- Raises the oil filler of a sealed transformer above its cover. Oil is poured in through it, and it stays full afterwards.
- Datum: the cover's top face and the axis of a 30 mm hole in it.
- On top sits a steel head, 40 mm square with 4 mm corner radii and 10 mm thick. Its upper face must be 204 mm above the cover.
- A relief valve screws into the head. Its M30 spigot is 13 mm long and so reaches 3 mm below the head.
- Room: the nearest cover bolt's washer begins 52 mm in front of the axis.
- Loads: about 20 Nm when the valve is tightened, and 0.5 bar of oil pressure once.
- Both joints must be oil-tight for the transformer's life, outdoors from -40 to +40 °C.
- 500 a year.

Sawn square tube is enough here: the piece only joins a plate to a square head at a set height. Its length is 204 - 10 = 194 mm, with both ends cut square.

The outside is 40 mm with 4 mm corner radii, the same as the head. The two edges line up all round and can be welded from outside in one run.

The wall is 3 mm, which leaves 34 mm inside. The valve's 30 mm spigot, standing 3 mm into the tube, has 2 mm clear at each flat. The hole in the cover, also 30 mm, is not covered at any point.

Both loads are small for this section:
- Tightening at 20 Nm gives 20,000/(2 × 37² × 3) = 2.4 MPa of shear.
- Pressure of 0.5 bar bends the flat sides by 0.5 × 0.05 × (34/3)² = 3.2 MPa.

S235 is used because it welds readily to the steel cover and head. The tube is painted with them.

CAD program (FreeCAD, mm):

```python
"""Filler tube."""

import FreeCAD as App
import Part
from FreeCAD import Vector

RIM_Z = 692
STOP_T = 6
COVER_T = 5
UNDER_Z = RIM_Z + STOP_T
COVER_Z = UNDER_Z + COVER_T
RISER_SIZE = 40
RISER_WALL = 3
RISER_R = 4
FILLER_TOP = 907
RISER_HEAD_T = 10
top = FILLER_TOP


def rounded_box(size, radius, height):
    box = Part.makeBox(size, size, height, Vector(-size / 2, -size / 2, 0))
    uprights = [e for e in box.Edges if e.BoundBox.ZLength > height / 2]
    return box.makeFillet(radius, uprights)


length = top - RISER_HEAD_T - COVER_Z
outer = rounded_box(RISER_SIZE, RISER_R, length)
inner = rounded_box(RISER_SIZE - 2 * RISER_WALL, RISER_R - RISER_WALL, length)
tube = outer.cut(inner)

result = tube
Part.show(result)
```
